Each arm of a spray drone is a 40 mm aluminium tube that lies in half-round saddles in the body. I need the cap that holds it down.

Datum: the tube's axis, at the cap's middle; x along the tube, z up. Saddles stand at x = -29 and 29. Beside them are four M5 inserts, at (±29, ±26.5), with their tops at z = -0.3. At full thrust the tube lifts with 2,280 N at x = 29 and presses into the saddle at x = -29. An M3 screw from above, at x = 0, should also pass through the tube's top wall, so that the arm can't slide or turn; give it a thread.

The walls beside the cap are 65 mm apart, and a seal's lip begins at x = 36. Arms get replaced in the field, so it comes off now and then. 12,000 a year.

The lift comes at the saddles, so the strength belongs there: two straps at x = ±29, each between two screw columns, with only a 3 mm shell between them. At full thrust each outer screw takes half of 2,280 N, or 1,140 N.

- A strap is about 4.5 mm wide and 6.5 mm high over the tube. It runs out into the screw heads' seats with a 4 mm radius, since a sharp corner there would start a crack.
- The columns are 20 mm high. Their feet start 0.3 mm above the inserts, so the screws first pull the tube down, and then the columns seat. That limits the stress left in the nylon.
- The seat opens by 15 degrees toward its edges, so it drops over the tube and leaves the mould freely.
- A boss on top takes a brass M3 insert for the retaining screw.

PA6-GF30 is stiff enough, and at 12,000 a year a straight-pull mould pays.

The model, in FreeCAD:

```python
"""Arm clamp. The cap that draws an inner tube down into its saddles: a strap between two screw columns at each end. Origin on the tube's axis."""

import math
import FreeCAD as App
import Part
from FreeCAD import Vector

DRAFT = 1.0  # walls and bosses of mouldings
RIB_DRAFT = 0.6  # ribs and cored holes
M5_CLEAR = 5.5
INSERT_BOSS = 8.5
CORNERS = [(1, 1), (-1, 1), (-1, -1), (1, -1)]
CLAMP_SPAN = 58
CLAMP_WIDTH = 53
CLAMP_COLUMN = 20
CLAMP_BOSS = 11
STRAP_ROOT = 4  # radius where a clamp's strap leaves the seat of a screw's head
SEAT_FLARE = 15  # saddle and clamp open by this angle
RETAINER_TOP = 26.5  # above the arm's axis
TUBE_D = 40


def lean(length, draft=DRAFT):
    """How far a drafted wall moves sideways over that length."""
    return abs(length) * math.tan(math.radians(draft))


def both_sides(half):
    """A whole outline from its right half, which runs from the rear to the front."""
    return [*half, *((-x, y) for x, y in reversed(half))]


def drafted(x0, x1, z0, z1, draft=DRAFT):
    """A block across the whole clamp, from x0 to x1 at z0; it narrows along x by the draft on its way to z1."""
    by = lean(z1 - z0, draft)
    corners = [(x0, z0), (x1, z0), (x1 - by, z1), (x0 + by, z1), (x0, z0)]
    profile = Part.makePolygon([Vector(x, CLAMP_WIDTH, z) for x, z in corners])
    return Part.Face(profile).extrude(Vector(0, -2 * CLAMP_WIDTH, 0))


def peg(d, z0, z1, at=(0, 0), draft=DRAFT):
    """A boss or a cored hole, d across at z0, that narrows by the draft toward z1."""
    return Part.makeCone(d / 2, d / 2 - lean(z1 - z0, draft), abs(z1 - z0), Vector(*at, z0), Vector(0, 0, z1 - z0))


def open_seat(r, x0, x1, flare=SEAT_FLARE):
    """A half-round seat along x; its sides run on downward along their tangents."""
    y, z, rise = r * math.cos(math.radians(flare)), r * math.sin(math.radians(flare)), r + 10
    foot = y + lean(rise, flare)
    arc = Part.Arc(Vector(x0, y, z), Vector(x0, 0, r), Vector(x0, -y, z)).toShape()
    sides = Part.makePolygon([
        Vector(x0, -y, z),
        Vector(x0, -foot, z - rise),
        Vector(x0, foot, z - rise),
        Vector(x0, y, z),
    ])
    return Part.Face(Part.Wire([arc, sides])).extrude(Vector(x1 - x0, 0, 0))


r, half, wall = TUBE_D / 2, CLAMP_SPAN / 2 + 4, 3
columns = [(s * CLAMP_SPAN / 2, t * CLAMP_WIDTH / 2) for s, t in CORNERS]
outline = both_sides([(CLAMP_WIDTH / 2, 0), (CLAMP_WIDTH / 2, CLAMP_COLUMN), (r + 0.5, CLAMP_COLUMN), (10, RETAINER_TOP)])

left, top, right = Vector(-half, -r - wall, 0), Vector(-half, 0, r + wall), Vector(-half, r + wall, 0)
half_round = Part.Wire([Part.Arc(right, top, left).toShape(), Part.LineSegment(left, right).toShape()])
clamp = Part.Face(half_round).extrude(Vector(2 * half, 0, 0))
clamp = clamp.common(drafted(-half, half, 0, TUBE_D))

parts = []
for x in (-CLAMP_SPAN / 2, CLAMP_SPAN / 2):
    side = Part.makePolygon([Vector(x - 3, y, z) for y, z in outline + outline[:1]])
    strap = Part.Face(side).extrude(Vector(6, 0, 0))
    roots = [
        e for e in strap.Edges
        if abs(e.CenterOfMass.x - x) < 0.01
        and abs(abs(e.CenterOfMass.y) - (r + 0.5)) < 0.01
        and abs(e.CenterOfMass.z - CLAMP_COLUMN) < 0.01
    ]
    strap = strap.makeFillet(STRAP_ROOT, roots)
    parts.append(strap.common(drafted(x - 2.6, x + 2.6, 0, TUBE_D)))
parts += [peg(CLAMP_BOSS - 1, 0, CLAMP_COLUMN, at) for at in columns]
parts.append(peg(INSERT_BOSS, RETAINER_TOP, r, draft=-DRAFT))
clamp = clamp.multiFuse(parts).removeSplitter()

clamp = clamp.cut(open_seat(r, -half - 2, half + 2))
clamp = clamp.cut(Part.makeCylinder(2, 9, Vector(0, 0, r - 1)))
for at in columns:
    clamp = clamp.cut(peg(M5_CLEAR, 0, CLAMP_COLUMN, at, -RIB_DRAFT))

result = clamp.removeSplitter()
Part.show(result)
```
